- The pin joins a channel-shaped handle to a drive ring in hand pliers. Turning it must shift the ring's lug against the handle, to take up wear: at least 0.5 mm over a 150° turn.
- Along the pin, from the middle plane:
  - rear cheek, −5.7 to −3.2 mm, hole 7.1 mm
  - ring lug, two 3 mm layers within ±3.2 mm, hole 6.1 mm
  - front cheek, 3.2 to 5.7 mm, hole 5.1 mm
  - setting wheel, 2.5 mm thick, on the front cheek; its 5.1 mm hole has a flat 2.05 mm from the axis
- A DIN 6799 clip for a 4 mm groove keeps the wheel on.
- Load: 2.9 kN from the lug, carried by both cheeks, while the lug turns about 65° on the pin.
- The pin goes in from the rear, after the handle is in place.
- 100,000 a year; oiled, dusty.

A throw of 0.3 mm moves the lug by 2 × 0.3 × sin 75° = 0.58 mm over the 150° turn. It also lets the pin step down from end to end: the 6 mm journal stays 0.2 mm inside the 7 mm collar, and the 5 mm front end stays 0.2 mm inside the journal. So the pin slides in from the rear, and the journal's front face stops it against the inside of the front cheek.

I turn it from 42CrMo4, mill the flat, harden it to 48 HRC and finish the bearings afterwards. The lug presses on the journal with 2,900 / (6 × 6) = 81 MPa, and the front cheek with 1,450 / (5 × 2.5) = 116 MPa.

The flat is 2 mm from the axis and keys the wheel, which has to hold 2.9 kN × 0.3 mm = 0.9 N m. The clip groove starts at 8.6 mm, 0.4 mm beyond the wheel, in case the sheets come thick.

The part in FreeCAD (millimetres):

```python
"""Eccentric pin."""

import math

import FreeCAD as App
import Part
from FreeCAD import Vector


def polar(radius, angle):
    return radius * math.cos(math.radians(angle)), radius * math.sin(math.radians(angle))


CHEEK_T = 2.5
GAP = 6.4
PLAY = 0.1
CHEEK = GAP / 2 + CHEEK_T
PIN_D = 5
THROW, JOURNAL_D, COLLAR_D, FLAT = polar(0.3, 20), 6, 7, 2
WHEEL_T = 2.5
GROOVE_D = 4
GROOVE_W = 0.8
PIN_END = 1.8
END_PLAY = 0.2  # for each sheet under a clip, which may come thick
WHEEL_GROOVE = CHEEK + WHEEL_T + 2 * END_PLAY


def groove(z, diameter=GROOVE_D, width=GROOVE_W):
    """The ring that is taken out of a pin, from z upward."""
    outer = Part.makeCylinder(diameter, width, Vector(0, 0, z))
    return outer.cut(Part.makeCylinder(diameter / 2, width, Vector(0, 0, z)))


collar = Part.makeCylinder(COLLAR_D / 2, CHEEK_T, Vector(0, 0, -CHEEK))
journal = Part.makeCylinder(JOURNAL_D / 2, GAP, Vector(*THROW, -GAP / 2))
flat = Part.makeBox(PIN_D, PIN_D, GAP, Vector(FLAT, -PIN_D / 2, CHEEK - PLAY))

pin = Part.makeCylinder(PIN_D / 2, WHEEL_GROOVE + PIN_END)
end_edges = [e for e in pin.Edges if e.BoundBox.ZMin > WHEEL_GROOVE]
pin = pin.makeChamfer(0.3, end_edges)
pin = pin.fuse(journal).fuse(collar)
pin = pin.cut(groove(WHEEL_GROOVE))
pin = pin.cut(flat)  # keys the star wheel

result = pin
Part.show(result)
```
